Two drawers sit side by side in the base of a console, and this upright stands between them at the front. Datum: middle of its face at the bottom rail's upper edge; x sideways, y inward, z up.

The bottom rail and the shelf rail are 180 apart and 45 deep. Each has a mortise for it at x ±10, y 8–20, 21 deep. The drawer openings begin at x ±20, and drawer slides pass along both sides, so nothing may stand out there. From behind, at y 45, a pine guide that carries the slides is glued in, its grain along y: a tenon 12 thick (x ±6), 35 high, centred on z 35 and 15 long, bevelled 3 at the tip.

It passes about 50 N of the shelf's load to the bottom rail. The guide presses down with up to 340 N when a child hangs on an open drawer. 300 a year.

Forces here are mostly straight down, so a pine post with its grain upright suits: 40 wide and 45 deep, flush with the rails in front and behind and with the drawer openings at the sides.

At each end a tenon, 20 x 12 mm and 20 long, is glued into the rail and leaves 1 mm at the tip for glue. Glued at both ends, the stile makes the two rails carry the shelf together.

The guide's mortise is routed 16 deep from the back and stops 9 mm behind the line of the tenons. Its corners are relieved for a 6 mm cutter, so the guide's tenon can stay square. The guide bears on end grain at the foot of the mortise, the strongest way to load pine. The flat between the reliefs is about 45 mm², so 340 N gives under 8 MPa. The stile's end grain takes that, but the guide's tenon lies there on its side grain, which crushes at 3 to 5 MPa, so the foot alone doesn't hold the load. The glue on the tenon's two cheeks does: they meet the flat walls of the mortise over about 800 mm², which makes 0.4 MPa in shear, and pine takes about 1 MPa even across the grain. Both cheeks therefore need glue over their whole face. The edges are left square.

The model, in FreeCAD:

```python
"""Front stile; z = 0 is at half its height, 90 above the bottom rail's upper edge."""

import math

import FreeCAD as App
import Part
from FreeCAD import Vector

LEG_X = 45
OPENING = 180
STILE = 40  # between the drawers
FIT = 0.2  # play in glued joints
CUTTER, RELIEF = 6, 2  # mortise corners are cleared by a round whose centre lies RELIEF inside
TENON_T = 12
CHEEK = 8
TIP_GAP = 1
STILE_TENON_W, STILE_TENON_L = 20, 20  # width and length of the end tenons, which are TENON_T thick
STUB_L = 15
TENON_AT = CHEEK + TENON_T / 2
SLIDE_H = 35
SLIDE_Z = 35


def mortise(w, h):
    """Outline of the mortise for a square tenon of w x h."""
    x = (w + FIT) / 2 - RELIEF
    z = (h + FIT) / 2 - RELIEF
    r = CUTTER / 2
    reach = math.sqrt(r**2 - RELIEF**2)
    diagonal = r / math.sqrt(2)

    arcs = []
    for sx, sz in [(1, 1), (-1, 1), (-1, -1), (1, -1)]:
        start = Vector(sx * (x + RELIEF), 0, sz * (z - reach))
        middle = Vector(sx * (x + diagonal), 0, sz * (z + diagonal))
        end = Vector(sx * (x - reach), 0, sz * (z + RELIEF))
        if sx != sz:
            start, end = end, start
        arcs.append((start, middle, end))

    edges = []
    for i, (start, middle, end) in enumerate(arcs):
        next_start = arcs[(i + 1) % 4][0]
        edges.append(Part.Arc(start, middle, end).toShape())
        edges.append(Part.LineSegment(end, next_start).toShape())
    return Part.Face(Part.Wire(edges))


stile = Part.makeBox(STILE, LEG_X, OPENING, Vector(-STILE / 2, 0, -OPENING / 2))

tenons = Part.makeBox(
    STILE_TENON_W,
    TENON_T,
    OPENING + 2 * STILE_TENON_L,
    Vector(-STILE_TENON_W / 2, TENON_AT - TENON_T / 2, -OPENING / 2 - STILE_TENON_L),
)

# for the centre guide
slide_mortise = mortise(TENON_T, SLIDE_H).extrude(Vector(0, -(STUB_L + TIP_GAP), 0))
slide_mortise.translate(Vector(0, LEG_X, SLIDE_Z - OPENING / 2))

result = stile.fuse(tenons).cut(slide_mortise)
Part.show(result)
```
